This cap closes the pulley end of an electric actuator and forms its rear mounting face. Datum: the screw's axis, and the face that meets the belt housing, which is 47.6 mm wide.

- Four bolts on a 32.5 mm square clamp the cap. They seat 3 mm outward of the datum face. Their heads are 13 mm across and 4.8 mm high, with 9 mm sleeves below. No head may stand out of the mounting face.
- The mounts need a pilot of 30 d11 (ISO 15552).
- Inside the housing the screw's end stands 3.7 mm from the datum face, in a pulley 22 mm across. A new belt, 9 mm wide and 2.4 mm thick, must pass between pulley and cap while the cap stays on.
- On one side a lid begins 23.9 mm from the axis. A foam strip 1 mm thick, glued to the cap's edge, seals the gap between them. A gasket in a rebate round the housing's edge seals the datum face.

The bolts share 1,345 N at worst. Dust and splashes reach it. We build 800 a year.

The bolt heads set the thickness. Seats 3 mm up, heads of 4.8 mm and 0.2 mm to spare make 8 mm. I sink only the four corners, by 5 mm, so a cross 19 mm wide remains between the heads and bears on the mount. The corners' 6.75 mm radius clears the heads by 0.25 mm and suits an ordinary end mill.

Each head presses on a ring of about 50 mm². Even a bolt tightened to 5,000 N gives only 5,000 / 50 = 100 N/mm² there, which 6061 stands. The cap is milled from square bar in two set-ups and anodised black. At 46.5 mm square it ends 0.65 mm short of the lid, which squeezes the 1 mm foam strip between them.

The pilot is a 29.9 mm boss, 3 mm high. Opposite it, a recess 28 mm across and 3 mm deep widens the gap under the screw to 6.7 mm, so the belt can pass lying flat. The boss stands behind this recess, so 8 mm of metal remains there. The bolts' sleeves pass through 9.2 mm holes.

CAD program (build123d, mm):

```python
"""Rear cap. z = 0 is the mounting face; the datum face, which meets the belt housing, is at z = 8."""

from build123d import *

BOLT_SQUARE = 32.5  # ISO 15552 size 32: four M6
EDGE = 0.4
LEAD_IN = 0.5
CAP_W, CAP_R = 46.5, 2
CROSS_W, RELIEF = 19, 5  # the cross that stands between the bolt heads
RELIEF_R = (BOLT_SQUARE - CROSS_W) / 2
REAR_CAP_T, REAR_SPIGOT = 8, 3
BELT_PASS_D, BELT_PASS = 28, 3  # a new belt passes under the screw pulley with the rear cap in place
BOSS_D = 29.9
SLEEVE_HOLE = 9.2
CUT = Mode.SUBTRACT


def grid(w, h, x=0):
    """Four places on a rectangle."""
    return [(x + i * w / 2, j * h / 2) for i, j in ((1, 1), (-1, 1), (-1, -1), (1, -1))]


BOLTS = grid(BOLT_SQUARE, BOLT_SQUARE)


def slab(w, h, r, z=0, x=0):
    with BuildSketch(Plane.XY.offset(z)) as outline:
        with Locations((x, 0)):
            RectangleRounded(w, h, r)
    return outline.sketch


def discs(d, places=((0, 0),), z=0):
    with BuildSketch(Plane.XY.offset(z)) as circles:
        with Locations(*places):
            Circle(d / 2)
    return circles.sketch


def reliefs(z):
    """The four corners that are sunk for the bolt heads."""
    with BuildSketch(Plane.XY.offset(z)) as corners:
        with Locations(*grid(CROSS_W + CAP_W, CROSS_W + CAP_W)):
            RectangleRounded(CAP_W, CAP_W, RELIEF_R)
    return corners.sketch


def rims(part, *heights):
    """The outer edges of the level faces at these heights."""
    return [e for z in heights for f in part.faces().filter_by(Plane.XY) if abs(f.center().Z - z) < 1e-6 for e in f.outer_wire().edges()]


with BuildPart() as cap:
    extrude(slab(CAP_W, CAP_W, CAP_R), REAR_CAP_T)
    chamfer(rims(cap, REAR_CAP_T), EDGE)
    extrude(reliefs(0), RELIEF, mode=CUT)
    extrude(discs(BOSS_D), -REAR_SPIGOT)  # centres the mount
    chamfer(rims(cap, -REAR_SPIGOT), LEAD_IN)
    extrude(discs(SLEEVE_HOLE, BOLTS), REAR_CAP_T, mode=CUT)
    extrude(discs(BELT_PASS_D, z=REAR_CAP_T), -BELT_PASS, mode=CUT)

result = cap.part
```
